Two of these side pieces, with inner faces 165 mm apart, carry the hinged arm that holds pots on a fork; 160 are needed a year, for wet air with fertiliser. Measured forward from the front of the fork's frame and up from the tines' top, each takes a flange bearing centred at 54 / 588 with two M12 bolts 99 mm apart, one above the other, and a 16 mm cylinder pin at 54 / 252. It stands on a foot plate whose top is at height 102, reaching from 15 forward to 65 behind; it meets an upright plate whose front is at 8 forward, from 555 to 615 high, and a cross tie centred at 54 / 503, and the cylinder loads each piece with up to 6.4 kN.

Everything this piece holds lies in one plane, so it is a flat laser-cut profile in 10 mm S355, welded to its neighbours and galvanised with them against the fertiliser. The pin presses on its hole with 6,400 / (16 x 10) = 40 MPa, and at least 38 mm of plate remain round that hole.

The upper part is 92 mm wide, centred on the bearing and the pin. Its rear edge stops at 8 mm forward, where it butts on the upright plate. Below, the outline leans back to a 70 mm foot that stands wholly on the foot plate. The outer corners above the foot have 40 mm radii.

The bearing's holes are 13.5 mm for M12. The program shows the pin's hole as finished: it is laser-cut at 15 mm, then drilled and reamed to 16 mm through both cheeks after galvanising, since the pin must pass them in line and the zinc would narrow it. The bared hole is greased.

CAD program (CadQuery, mm):

```python
"""Cheek. x points backward from the front of the fork's frame, so what lies forward is negative; y points up from the tines' top."""

import cadquery as cq

SIDE = (1, -1)
TINE_BEAM = (120, 40, 5)
BEAM = (80, 40, 5)
BEAM_TOP = TINE_BEAM[1] + BEAM[1]
PAD = (210, 70, 12)
FOOT = (210, 80, 10)
CHEEK_T, CHEEK_TOP = 10, 660
FOOT_TOP = BEAM_TOP + PAD[2] + FOOT[2]
EAR = (294, 60, 8)
PIVOT_Y = -54
PIVOT_Z = 588
BEARING_BOLTS = 99
ARM_RAM_Z = 252
ARM_RAM_PIN = 16
M12_CLEAR = 13.5

back, front = -EAR[2], 2 * PIVOT_Y + EAR[2]

result = (
    cq.Workplane("XY")
    .polyline([(-10, FOOT_TOP), (60, FOOT_TOP), (60, 200), (back, 480), (back, CHEEK_TOP), (front, CHEEK_TOP), (front, 215)])
    .close()
    .extrude(CHEEK_T)
    .edges("|Z and (not <Y)")
    .fillet(40)
    .faces(">Z")
    .workplane(origin=(0, 0, 0))
    .pushPoints([(PIVOT_Y, PIVOT_Z + s * BEARING_BOLTS / 2) for s in SIDE])
    .hole(M12_CLEAR)
    .pushPoints([(PIVOT_Y, ARM_RAM_Z)])
    .hole(ARM_RAM_PIN)
)
```
